Behind the battery deck of a quadcopter, owners tie on a small accessory such as a video antenna. The part that carries it is wanted 200 times a year. The datum is midway between the two rear deck screws, on the deck's underside.

- M3 screws at 12.9 mm to each side clamp it between the deck and two 5 mm posts.
- The deck has a recess 1 mm deep for it, 39 mm wide, from 4.2 mm ahead of the screws to the deck's rear edge. The posts must seat flush.
- The accessory must stay below the battery's level, so the outer end must lie at least 10 mm below the deck's top face, which is 3 mm above the datum.
- A tie must pass round the part.
- Propellers allow a reach of 29 mm behind the screws, within 10 mm of the centreline at that end.
- A 30 N downward knock on the end must leave no set.

A single sheet part does this: two feet under the deck, one bend, and a sloping plate behind. The 1 mm recess sets the thickness. The plate falls by 27 degrees over 21.8 mm, so its end lies about 12 mm below the deck's top face, which keeps an accessory below the battery's level.

A window between the legs leaves a solid web at the end, and a tie passes through it and round the web. The window also leaves two legs, each 6.2 mm wide at the bend, to carry the load. They narrow to this just ahead of the bend, 21.8 mm from the end, where a 30 N knock gives 654 / 2.07 = 316 MPa. Stainless spring steel 301 springs back from that and resists weather.

Laser cutting gives the outline, and one bend across both legs, with a 4 mm inside radius, gives the slope. The plate tapers to 19.2 mm wide at its end, 26 mm behind the screws, to stay clear of the propellers.

The part in CadQuery (millimetres):

```python
"""Tail bracket. A sloping sheet plate with a shaped window, on the two posts.

The origin lies at the bend, level with the deck's underside and 6.6 mm behind the brief's datum; +x points to the rear.
"""

import math
import cadquery as cq

SHEET_T = 1
M3_CLEAR = 3.2
TAIL_POST = (79.4, 12.9)
BEND_R = 4 * SHEET_T
TAIL_BEND_X, TAIL_DROP, TAIL_L = 86, 27, 21.8
TAIL_HALF, TAIL_END_HALF, TAIL_END_R = 16.5, 9.6, 1.5
TAIL_MOUTH_HALF = 10.3
TAIL_FOOT = [(-10.6, 17.2, 3.8), (-10.6, 8.9, 3.8), (-4.6, 8.9, 3), (-2.4, TAIL_MOUTH_HALF, 2)]  # in the deck's recess
TAIL_WINDOW = [(9.4, 0, 0), (9.4, 6, 1.5), (6.6, 6.2, 1), (3.6, TAIL_MOUTH_HALF, 5)]


def pair(x, y):
    return [(x, -y), (x, y)]


def both_sides(half):
    """A whole outline from its right half; a corner on the centre line stays only if it is rounded."""
    return [c for c in half if c[1] or c[2]] + [(x, -y, r) for x, y, r in reversed(half) if y]


def sheet(corners):
    """A flat piece of sheet with rounded corners (x, y, radius)."""
    body = cq.Workplane("XY").polyline([c[:2] for c in corners]).close().extrude(SHEET_T)
    for x, y, r in corners:
        if r:
            body = body.edges(cq.selectors.NearestToPointSelector((x, y, SHEET_T / 2))).fillet(r)
    return body


TAIL_SCREWS = pair(TAIL_POST[0] - TAIL_BEND_X, TAIL_POST[1])

# How far the bend reaches to each side of the corner of the sheet's underside
start = BEND_R * math.tan(math.radians(TAIL_DROP / 2))

# The two feet and the sloping plate, each measured from the bend
foot = sheet([(-start, TAIL_MOUTH_HALF, 0), (-start, TAIL_HALF, 0), *TAIL_FOOT])
plate = sheet(
    both_sides([*TAIL_WINDOW, (start, TAIL_MOUTH_HALF, 0), (start, TAIL_HALF, 0), (TAIL_L, TAIL_END_HALF, TAIL_END_R)])
).rotate((0, 0, 0), (0, 1, 0), TAIL_DROP)

# One bend along y, downward
bend = (
    cq.Workplane("YZ", origin=(-start, 0, 0))
    .center((TAIL_MOUTH_HALF + TAIL_HALF) / 2, SHEET_T / 2)
    .rect(TAIL_HALF - TAIL_MOUTH_HALF, SHEET_T)
    .revolve(TAIL_DROP, (0, -BEND_R - SHEET_T / 2), (1, -BEND_R - SHEET_T / 2))
)

screw_holes = cq.Workplane("XY").pushPoints(TAIL_SCREWS).circle(M3_CLEAR / 2).extrude(SHEET_T)

result = (
    plate
    .union(foot.union(bend))
    .union(foot.union(bend).mirror("XZ"))
    .cut(screw_holes)
)
```
